- Main shell of a folding outrigger on a demolition robot; 800 a year.
- Datum: the pivot's axis; sizes run outward and up, in mm.
- At the pivot it straddles a bracket, 107 wide over its thrust faces, and takes welded bearing bosses with 50 mm spigots.
- A hydraulic cylinder, 73 across, runs from (-50, 120) to a pin at (478, -212), between welded bosses with 58 mm spigots. It should be sheltered.
- A foot plate is welded on below; its top lies at -313, and its sole spans 436 to 636 outward.
- A 4 mm belly plate is welded in between the sides, and a 4 mm cap on the sloping end of the toe. The belly plate ends 68 mm above the foot plate's heel, which stays open.
- A sliding guard, 134 wide inside, passes over the back.
- Load: 10 kN up at the middle of the sole. The cylinder then pushes 71 kN and the pivot carries 67 kN.
- Folds up by 106°. Rain and slurry must run out.

A channel that is open below can house the cylinder and still be cut and bent from one sheet. We use 6 mm S355, laser-cut, with four 45° bends that also break the shoulders where rubble strikes.

It is 120 mm wide outside and 108 inside. That leaves 1 mm of end play at the bracket, 17.5 mm on each side of the cylinder and 7 mm a side under the guard.

The roof starts about 250 mm out. Inboard of it the two sides run on as a fork, so that the leg can fold over its bracket. Each ear has a 52 mm radius round a 50.4 mm hole, which leaves 26.8 mm of plate on either side: 33.5 kN / (2 x 26.8 x 6) = 104 MPa, well under the yield of 355.

The lower edge is cut flat for the foot, and a 20 mm hole just above it in each side drains the toe down to 313 - 290 - 10 = 13 mm over the foot plate. The rest runs out over the open heel.

The model, in build123d:

```python
"""Leg."""

from math import acos, asin, atan2, cos, degrees, dist, radians, sin, tan
from build123d import *

LIFT = 185  # the outriggers hold the tracks this far off the floor
BIG_PIN = 40
SMALL_PIN = 35
SPIGOT = {BIG_PIN: 58, SMALL_PIN: 50}
WELD_GAP = 0.4
LEG_PIVOT = (184, 140)
LEG_ROD = (478, -212)
LEG_W = 120
LEG_T = 6
FOOT_T = 12
LEG_TOE = 608
LEG_DRAIN = (546, -290)
RIDGE_START, RIDGE_SLOPE, RIDGE_LENGTH = (254, 24), -35, 410
LEG_EAR = 52
BELLY_SLOPE = -24
BELLY_LENGTH = 514
TOE_BOSS = (58, 68)
HIGH = (Align.CENTER, Align.CENTER, Align.MAX)
PX = (1, 0, 0)
PY = (0, 1, 0)
PZ = (0, 0, 1)


def turned(point, angle, start=(0, 0)):
    """A pair turned by angle and carried to start."""
    c, s = cos(radians(angle)), sin(radians(angle))
    return start[0] + point[0] * c - point[1] * s, start[1] + point[0] * s + point[1] * c


def heading(a, b):
    return degrees(atan2(b[1] - a[1], b[0] - a[0]))


def spot(point, way=PZ):
    """A place whose z points along way."""
    return Plane(point, x_dir=PY if abs(Vector(way).X) > 0.9 else Vector(PX).project_to_plane(Plane((0, 0, 0), z_dir=way)), z_dir=way).location


def link(pair, angle=0):
    """The frame of a link that is pinned at pair."""
    return Pos(0, *pair) * Rot(angle, 0, 0)


def outline(*corners):
    """A flat face through corners (u, v), or (u, v, radius) where they are rounded."""
    points, runs = [Vector(*c[:2]) for c in corners], []
    for k, corner in enumerate(corners):
        here = points[k]
        back, on = (points[k - 1] - here).normalized(), (points[(k + 1) % len(points)] - here).normalized()
        if len(corner) == 2:
            runs.append([here])
            continue
        half = acos(back.dot(on)) / 2
        leg, sag = corner[2] / tan(half), corner[2] / sin(half) - corner[2]
        runs.append([here + back * leg, here + (back + on).normalized() * sag, here + on * leg])
    return closed(runs)


def around(*circles):
    """A flat face drawn taut, anticlockwise, round circles (u, v, radius) and points (u, v); a negative radius is a hollow."""
    circles = [(*c, 0)[:3] for c in circles]
    ways = [heading(a, b) - degrees(asin((b[2] - a[2]) / dist(a[:2], b[:2]))) for a, b in zip(circles, circles[1:] + circles[:1])]
    runs = []
    for k, (u, v, r) in enumerate(circles):
        sweep = (ways[k] - ways[k - 1]) % 360 - 360 * (r < 0)
        runs.append([Vector(*turned((0, -r), ways[k - 1] + sweep * part, (u, v))) for part in ((0, 0.5, 1) if r else (0,))])
    return closed(runs)


def closed(runs):
    """The face inside corner points and three-point arcs, joined by straight lines."""
    edges = []
    for run, following in zip(runs, runs[1:] + runs[:1]):
        if len(run) == 3:
            edges.append(Edge.make_three_point_arc(*run))
        if (run[-1] - following[0]).length > 1e-5:
            edges.append(Edge.make_line(run[-1], following[0]))
    face = Face(Wire(edges))
    return face if face.normal_at().Z > 0 else -face


def strip(path, thickness, radius):
    """The section of a bent sheet. One face follows path, and the metal lies to its left; a corner (u, v, r) has its own inside radius."""
    ways = [heading(a, b) for a, b in zip(path, path[1:])]
    near, far = [path[0]], [turned((0, thickness), ways[0], path[0])]
    for corner, before, after in zip(path[1:], ways, ways[1:]):
        bend, r = (after - before + 180) % 360 - 180, (*corner, radius)[2]
        near.append((*corner[:2], r + thickness * (bend > 0)))
        far.append((*turned((0, thickness / cos(radians(bend / 2))), before + bend / 2, corner), r + thickness * (bend < 0)))
    return outline(*near, path[-1], turned((0, thickness), ways[-1], path[-1]), *far[::-1])


def channel(width, top, bottom, thickness, radius, facet=0):
    """The section of a channel that is open below; facet breaks its shoulders at 45 degrees."""
    shoulder = [(width / 2, top - facet), (width / 2 - facet, top)] if facet else [(width / 2, top)]
    half = [(width / 2, bottom), *shoulder]
    return strip(half + [(-u, v) for u, v in half[::-1]], thickness, radius)


def across(face, x0, x1, mode=Mode.ADD, at=Location()):
    """Extrudes a side view (y, z) from x0 to x1."""
    return extrude(at * (Plane.YZ.offset(x0) * face), x1 - x0, mode=mode)


def along(face, y0, y1, mode=Mode.ADD, at=Location()):
    """Extrudes a cross-section (x, z) from y0 to y1."""
    return extrude(at * (Plane.XZ.offset(-y1) * face), y1 - y0, mode=mode)


def holes(places, diameter, depth):
    """Holes that go down from places."""
    with Locations(*places):
        Cylinder(diameter / 2, depth, align=HIGH, mode=Mode.SUBTRACT)


def cross_holes(pairs, diameter, length=800):
    """Holes right through, along x."""
    holes([spot((length / 2, *pair), PX) for pair in pairs], diameter, length)


RIDGE = link(RIDGE_START, RIDGE_SLOPE)  # y runs down the leg's back
SOLE = -LIFT - LEG_PIVOT[1]
HEEL = turned((BELLY_LENGTH, -LEG_EAR), BELLY_SLOPE)
CAP_ENDS = (LEG_TOE, SOLE + FOOT_T), turned((RIDGE_LENGTH, 0), RIDGE_SLOPE, RIDGE_START)
CAP_SLOPE = heading(*CAP_ENDS)

tip, shoulder = turned((RIDGE_LENGTH, -36), RIDGE_SLOPE, RIDGE_START), turned((0, -36), RIDGE_SLOPE, RIDGE_START)
back = [turned((y, 10), RIDGE_SLOPE, RIDGE_START) for y in (RIDGE_LENGTH, 0)]
nose = turned((RIDGE_LENGTH - 36 / tan(radians(CAP_SLOPE - RIDGE_SLOPE)), -36), RIDGE_SLOPE, RIDGE_START)
with BuildPart() as leg:
    along(channel(LEG_W, 0, -260, LEG_T, 14, 19), -330, 480, at=RIDGE)
    across(around((0, 0, LEG_EAR), HEEL, (HEEL[0], SOLE + FOOT_T), (LEG_TOE, SOLE + FOOT_T), nose, tip, *back, shoulder, (8, 72, 22)), -100, 100, Mode.INTERSECT)
    cross_holes([(0, 0)], SPIGOT[SMALL_PIN] + WELD_GAP)
    cross_holes([LEG_ROD], TOE_BOSS[0] + WELD_GAP)
    cross_holes([LEG_DRAIN], 20)

result = leg.part
```
